A spring throws the turbine's deflector crank round without warning, with 270 N·m. Keep hands away from it.

The origin is where the crank's shaft leaves the casing wall: x upstream, y up, z outward along the shaft. The wall recedes toward +x at 22°. Crank, pins and stop need x -74 to 58, y -45 to 118, and z up to 74.

A link, 10 mm thick, leaves upstream at z 56 to 66. At x = 115 it sweeps y 88 to 134. Its own sheet guard will be joined to yours and covers it from there on, in front and at the sides down to z = 22; toward the wall it is open. Yours must come off outward with the link in place.

A bracket on the wall offers an upstream face at x = 113, from y -43 to 159 and up to z = 34. It has two M8 threads at z = 17, y = -20 and 40. Forty a year.

What is wanted is a box, open toward the wall, that lifts off over a link still in place. It is one blank of 2 mm S235, laser-cut and folded up on four sides, then painted. The box measures 212 × 219 mm, and its front clears the crank's pins by nearly 4 mm.

The wall runs at a slant, so the sides differ. The downstream flange is 40 mm deep, and those above and below grow from 40 to 123 mm. All three end no more than 2 mm short of the wall, too little for a finger.

The upstream flange is 80 mm deep and laps the bracket, which closes the rest but for the notch. Two 10 mm holes for the M8 bolts allow for the tolerance of the folds.

For the link, this flange has a notch 56 mm wide, about 5 mm clear of its sweep. The notch is open toward the wall, so the guard comes off without undoing the link.

The notch is not safe by itself. Between the bracket and the link it leaves 56 × 22 mm open, and the link's guard has no back. Fingers can get in from behind, and the crank swings to within 75 mm of the notch. This guard can't close that gap and still lift off over the link, so the bracket's designer is asked for a back to the link's guard: a plate 90 mm wide, 520 mm long and 8 mm thick between its sides, at z 26 to 34. It slopes with the link's guard, and its ends are cut upright, or their corners would run into the guards at both ends. A neck 50 mm wide passes through the notch, with about 3 mm to spare on each side, and is welded to the bracket, so the plate stays when the guards come off. A push of 100 N at its far end bends it by less than 10 mm, and the link is 22 mm away. Until the plate is on the bracket, this guard does not make the crank safe.

The model, in CadQuery:

```python
"""Crank guard. Covers the deflector's crank and its stop.

x runs upstream and y up, as in the brief, but the crank's shaft is at x = 355, y = -145.
z runs toward the wall from the guard's front, which lies at the brief's z = 80.
"""

from math import cos, radians, sin
import cadquery as cq

REAR_Y = 488
RUNNER_FACE = -97
JET_ANGLE = 22
LEVER_OUT = 314
LEVER_T = 20
LINK_T = 10
GUARD_OUT = 358
GUARD_T = 2
GUARD_BEND_R = 2
GUARD_CORNER = GUARD_BEND_R + GUARD_T
GUARD_HOLE_D = 10
CRANK_GUARD, CRANK_GUARD_LAP, LINK_NOTCH = ((258, 470), (-197, 22)), 80, (-61, -5)
CRANK_GUARD_BOLTS = [(-165, 63), (-105, 63)]


def rear_wall_depth(station):
    y = -RUNNER_FACE + station * sin(radians(JET_ANGLE))
    return GUARD_OUT - (REAR_Y - y) / cos(radians(JET_ANGLE))


def folded(web, flanges):
    """Sheet on z = 0, with flanges (start, end, rim) folded up from edges of its web, taken clockwise; a rim's points are (along the edge, z)."""
    sheet = cq.Workplane("XY").polyline(web).close().extrude(GUARD_T)
    s = sin(radians(45))
    for start, end, rim in flanges:
        origin, long = cq.Vector(*start, 0), rim[-1][0]
        along = (cq.Vector(*end, 0) - origin).normalized()
        out = cq.Vector(0, 0, 1).cross(along)
        bend = (
            cq.Workplane(cq.Plane(origin=origin, xDir=out, normal=along))
            .moveTo(0, 0)
            .threePointArc((GUARD_CORNER * s, GUARD_CORNER * (1 - s)), (GUARD_CORNER, GUARD_CORNER))
            .lineTo(GUARD_BEND_R, GUARD_CORNER)
            .threePointArc((GUARD_BEND_R * s, GUARD_CORNER - GUARD_BEND_R * s), (0, GUARD_T))
            .close()
            .extrude(long)
        )
        flange = (
            cq.Workplane(cq.Plane(origin=origin + out * GUARD_BEND_R, xDir=along, normal=out * -1))
            .polyline([(0, GUARD_CORNER), *rim, (long, GUARD_CORNER)])
            .close()
            .extrude(-GUARD_T)
        )
        sheet = sheet.union(bend).union(flange)
    return sheet


def crank_guard_sheet():
    """Three flanges reach the casing's rear wall; the fourth laps the bracket, and is notched for the link and for the neck of the plate behind it."""
    (left, right), (low, high) = [(a + GUARD_CORNER, b - GUARD_CORNER) for a, b in CRANK_GUARD]
    near, far = [rear_wall_depth(at) - GUARD_T for at in (left, right)]
    long, wide = right - left, high - low
    under, over = [high - up for up in LINK_NOTCH]
    lap = [(0, CRANK_GUARD_LAP), (over, CRANK_GUARD_LAP), (over, NOTCH_FLOOR), (under, NOTCH_FLOOR), (under, CRANK_GUARD_LAP), (wide, CRANK_GUARD_LAP)]
    corners = [(left, low), (left, high), (right, high), (right, low)]
    rims = [(0, near), (wide, near)], [(0, near), (long, far)], lap, [(0, far), (long, near)]
    return corners, list(zip(corners, corners[1:] + corners[:1], rims))


NOTCH_FLOOR = GUARD_OUT - LEVER_OUT - LEVER_T - LINK_T - GUARD_CORNER
LAP_X = CRANK_GUARD[0][1]

guard = folded(*crank_guard_sheet())

# The notch's corners
guard = (
    guard.edges("|X")
    .edges(
        cq.selectors.BoxSelector(
            (LAP_X - GUARD_T - 1, LINK_NOTCH[0] - 1, NOTCH_FLOOR - 1),
            (LAP_X + 1, LINK_NOTCH[1] + 1, CRANK_GUARD_LAP + 1),
        )
    )
    .fillet(3)
)

bolt_holes = (
    cq.Workplane("YZ", origin=(LAP_X, 0, 0))
    .pushPoints(CRANK_GUARD_BOLTS)
    .circle(GUARD_HOLE_D / 2)
    .extrude(-GUARD_T)
)

result = guard.cut(bolt_holes)
```
